- Joins a hydraulic cylinder's foot to a grapple arm; it must be quick to draw for repair.
- Datum: the outer face of the arm's fork on the side where the pin goes in.
- The fork's two walls are 50 mm thick, 80 mm apart and bored 60 mm. Its far face is at 180 mm.
- Between them sits the cylinder's eye, 76 mm wide, with two hardened bushes of 60 mm bore and 30 mm length. It swings through 64° on the pin.
- On the far face is a welded collar, 35 mm wide and 60.5 mm in bore, with a 13 mm cross hole at 202 mm for an M12 bolt.
- The welded fork may come out up to 3 mm too wide.
- Load: 275 kN across the pin. Grease, grit and salt water.
- 200 a year.

With 137 kN at each bush, and at most 47 mm from there to the middle of the fork's wall, the pin bends with 6.5 kN m. At 59.8 mm diameter that is about 310 MPa, which calls for quenched and tempered 42CrMo4. A 50 mm pin would see over 530 MPa.

It is turned from bar, induction-hardened where the bushes run, and ground. Of the 0.2 mm under the nominal 60 mm, 0.06 mm goes when the bushes are pressed in; the other 0.14 mm is running play for the grease.

A 95 mm head stops it on one side. On the other it runs through the collar and ends 3 mm beyond it, at 218 mm. One 13 mm cross hole at 202 mm takes the bolt, which stops the pin from both sliding and turning.

The head's underside stands 2.5 mm off the fork. With the play in the bolt holes, the bolt still goes in where the fork is up to 3.5 mm too wide. The bolt locates the pin, not the head.

The model, in build123d:

```python
"""Foot pin."""

import math
from build123d import *

PIVOT_END_D, FOOT_PIN_D, EAR_PIN_D = 70, 60, 50
PIVOT_PIN_D = 80  # inside the fork, for the 740 kN of a tine that closes on its stop
PIVOT_COLLAR = (110, 38)  # outside, width
FOOT_COLLAR = (95, 35)
EAR_COLLAR = (85, 35)
COLLAR_LAND = 12  # of the pivot's collar, bored in line with cheeks and boss, bears the pin
PIN_PLAY = 0.2  # of which 0.06 goes when the bush is pressed in
PIN_HEAD_T, PIN_CROWN, PIN_PROUD, HANGER_PIN_PROUD = 12, 1.5, 3, 18  # at the tine's pivot, a boss on the cheek takes the head's place
PIN_HEAD_GAP = 2.5  # under the head of a cylinder's pin, so that its cross bolt also goes in where the welded fork comes out wide
CROSS_HOLE_D = 13
CROSS_HOLE_EDGE = 13
END_FLOAT = 2
LEAD_IN, CENTRE_DEPTH = 1, 5
TINE_W = 180
SLEEVE_L = 206
CHEEK_Y = SLEEVE_L / 2 + END_FLOAT
CHEEK_T = 35
CHEEK_OUT = CHEEK_Y + CHEEK_T
EYE_W = 76
FORK_Y = EYE_W / 2 + END_FLOAT
RIB_T = 25
LUG_T = 35
LUG_GAP = 250
LUG_OUT = LUG_GAP / 2 + LUG_T
PINS = {"pivot": (PIVOT_PIN_D, PIVOT_COLLAR, CHEEK_OUT, PIN_PROUD), "foot": (FOOT_PIN_D, FOOT_COLLAR, TINE_W / 2, PIN_PROUD),
        "ear": (EAR_PIN_D, EAR_COLLAR, FORK_Y + RIB_T, PIN_PROUD), "hanger": (FOOT_PIN_D, FOOT_COLLAR, LUG_OUT, HANGER_PIN_PROUD)}
PIN_ENDS = {"pivot": PIVOT_END_D, "foot": FOOT_PIN_D, "ear": EAR_PIN_D, "hanger": FOOT_PIN_D}  # diameter in the collar


def section(points):
    """The half section (radius, z) of a round piece, ready to revolve about Z."""
    with BuildSketch(Plane.XZ) as half:
        with BuildLine():
            Polyline(points, close=True)
        make_face()
    return half.sketch


def cut_centre_hole(z, inward):  # for the tailstock
    revolve(section([(0, z), (CENTRE_DEPTH * math.tan(math.radians(30)), z), (0, z + inward * CENTRE_DEPTH)]), Axis.Z, mode=Mode.SUBTRACT)


def pin_length(kind):
    _, (_, collar_w), half_fork, proud = PINS[kind]
    return 2 * half_fork + collar_w + proud


def cross_hole_at(kind):
    _, (_, collar_w), half_fork, _ = PINS[kind]
    return 2 * half_fork + collar_w - CROSS_HOLE_EDGE


def pin_section(kind):
    """From the fork's face. The cylinder's pins have heads; the pivot pin bears in a boss instead, and the hanger pin is plain and goes in from the front."""
    r, head, length = (PINS[kind][0] - PIN_PLAY) / 2, PINS[kind][1][0] / 2, pin_length(kind)
    end, land, face = (PIN_ENDS[kind] - PIN_PLAY) / 2, 2 * PINS[kind][2] + COLLAR_LAND, -PIN_HEAD_T
    crown = [(0, face - PIN_CROWN), (PIN_ENDS[kind] / 2 - PIN_CROWN, face - PIN_CROWN), (PIN_ENDS[kind] / 2, face)]
    headed = [*crown, (head - 2, face), (head, face + 2), (head, -PIN_HEAD_GAP), (r, -PIN_HEAD_GAP)]
    stepped = [*crown, (r - LEAD_IN, face), (r, face + LEAD_IN), (r, land - 2), (r - 1.2, land - 0.5), (end, land - 0.5)]
    plain = [(0, face), (r - 2, face), (r, face + 3)]
    return [*{"pivot": stepped, "hanger": plain}.get(kind, headed), (end, length - 3), (end - 2, length), (0, length)]


kind = "foot"

with BuildPart() as pin:
    revolve(section(pin_section(kind)), Axis.Z)
    cut_centre_hole(pin_length(kind), -1)
    with Locations(Plane.YZ.shift_origin((0, 0, cross_hole_at(kind)))):
        Hole(CROSS_HOLE_D / 2)

result = pin.part
```
